Main deck of a 10-inch quadcopter. Positions are in mm from the craft's centre, x right, y forward.

- Below it lie four arm roots, each held by M3 bolts at (±4.2, ±28.5) and (±21, ±35). The bolts come from below and must be held here, because a board lies over the inner ones.
- Standoffs for M3 screws: (±9.5, ±32), (±15, 93), (±10.5, -96).
- Circuit boards: four M3 screws on a 30.5 mm square at the centre.
- Video transmitter: four M2 screws on a 25.5 mm square centred at y = -66.
- Two upright camera plates, 2.5 mm thick, each with a tab 10 mm long, centred at (±10.75, 78). They must not rock fore and aft.
- Each arm brings 35 N of lift and 6.2 N m at its outer bolt. A second plate lies under the arms, about 11 mm away between mid-planes.
- Outdoor use; 12,000 a year.

One flat piece can carry everything from camera to tail, so I rout it from 3 mm carbon-epoxy sheet, 205 mm long. It widens to about 54 mm over the arm bolts and is narrower elsewhere.

The arms' lift bends the centre fore and aft. The two front arms give 2 x 6.2 x sin 35° = 7.1 N m, which the rear pair balances. That is about 640 N in each plate at 11 mm spacing. Beside the central window 26 x 3 mm remains, so the stress is 8 MPa against the sheet's 600.

The arm bolts get 4.2 mm holes for pressed-in M3 nuts, so nobody has to reach under the boards with a spanner. The other M3 holes are 3.2 mm.

The camera slots are 10.1 mm long for the 10 mm tabs. A round cutter leaves round corners, so I let it run out sideways at each corner. The tab's ends then bear on flat faces. Three rounded windows lie along the centreline.

CAD program (CadQuery, mm):

```python
"""Middle plate."""

import cadquery as cq

QUADRANTS = [(1, -1), (1, 1), (-1, 1), (-1, -1)]
M3_CLEAR = 3.2
M2_CLEAR = 2.2
PRESS_NUT_HOLE = 4.2
MIDDLE_T = 3
CHEEK_T = 2.5
ARM_BOLTS = [(4.2, 28.5), (21, 35)]  # each arm's inner and outer bolt
NOSE_POST, MID_POST, TAIL_POST = (15, 93), (9.5, 32), (10.5, -96)
STACK = 30.5  # 30.5 mm board pattern, four M3
MIDDLE_HALF = [(10, 104, 4), (19, 98, 4), (19, 89, 5), (14.5, 84, 6), (14.5, 46, 4), (22, 42, 3), (28, 33, 4), (21, 22, 8),
               (21, -22, 8), (28, -33, 4), (22, -42, 3), (16, -46, 4), (16, -81, 2.5), (11, -85, 3), (15.5, -95, 4), (13, -101, 4)]
MIDDLE_WINDOWS = [(0, 0, 16, 20), (0, 84, 10, 22), (0, -66, 14, 22)]  # x, y, width, length
CAMERA_W = 19
CAMERA_Y = 85
TAB_Y, TAB_L, TAB_END_PLAY, TAB_SIDE_PLAY, RELIEF_D = -7, 10, 0.1, 0.2, 2.4
VTX_Y = -66
VTX_PATTERN = 25.5


def outline(corners, thickness):
    """A plate through corners (x, y, radius)."""
    body = cq.Workplane("XY").polyline([c[:2] for c in corners]).close().extrude(thickness)
    for x, y, r in corners:
        body = body.edges(cq.selectors.NearestToPointSelector((x, y, thickness / 2))).fillet(r)
    return body


def both_sides(half):
    return [*half, *[(-x, y, r) for x, y, r in reversed(half)]]


def pair(x, y):
    return [(x, y), (-x, y)]


def four(x, y):
    return [(sx * x, sy * y) for sx, sy in QUADRANTS]


MID_POSTS = four(*MID_POST)
END_POSTS = pair(*NOSE_POST) + pair(*TAIL_POST)
BOLTS = [p for bolt in ARM_BOLTS for p in four(*bolt)]
STACK_HOLES = four(STACK / 2, STACK / 2)
VTX_HOLES = [(x, VTX_Y + y) for x, y in four(VTX_PATTERN / 2, VTX_PATTERN / 2)]
TAB_SLOTS = pair((CAMERA_W + CHEEK_T) / 2, CAMERA_Y + TAB_Y)


def tab_slot():
    w = (CHEEK_T + TAB_SIDE_PLAY) / 2
    h = (TAB_L + TAB_END_PLAY) / 2
    r = RELIEF_D / 2
    # the cutter runs out sideways, so the tab's ends bear on flat faces
    return (
        cq.Workplane("XY")
        .moveTo(-w, h)
        .lineTo(w, h)
        .threePointArc((w + r, h - r), (w, h - 2 * r))
        .lineTo(w, -h + 2 * r)
        .threePointArc((w + r, -h + r), (w, -h))
        .lineTo(-w, -h)
        .threePointArc((-w - r, -h + r), (-w, -h + 2 * r))
        .lineTo(-w, h - 2 * r)
        .threePointArc((-w - r, h - r), (-w, h))
        .close()
        .extrude(MIDDLE_T)
    )


plate = outline(both_sides(MIDDLE_HALF), MIDDLE_T)

for x, y, width, length in MIDDLE_WINDOWS:
    window = cq.Workplane("XY").rect(width, length).extrude(MIDDLE_T).edges("|Z").fillet(4)
    plate = plate.cut(window.translate((x, y, 0)))

for x, y in TAB_SLOTS:
    plate = plate.cut(tab_slot().translate((x, y, 0)))

plate = (
    plate.faces(">Z").workplane(origin=(0, 0, MIDDLE_T))
    .pushPoints(MID_POSTS + END_POSTS + STACK_HOLES).hole(M3_CLEAR)
    .faces(">Z").workplane(origin=(0, 0, MIDDLE_T))
    .pushPoints(BOLTS).hole(PRESS_NUT_HOLE)
    .faces(">Z").workplane(origin=(0, 0, MIDDLE_T))
    .pushPoints(VTX_HOLES).hole(M2_CLEAR)
)

result = plate
```
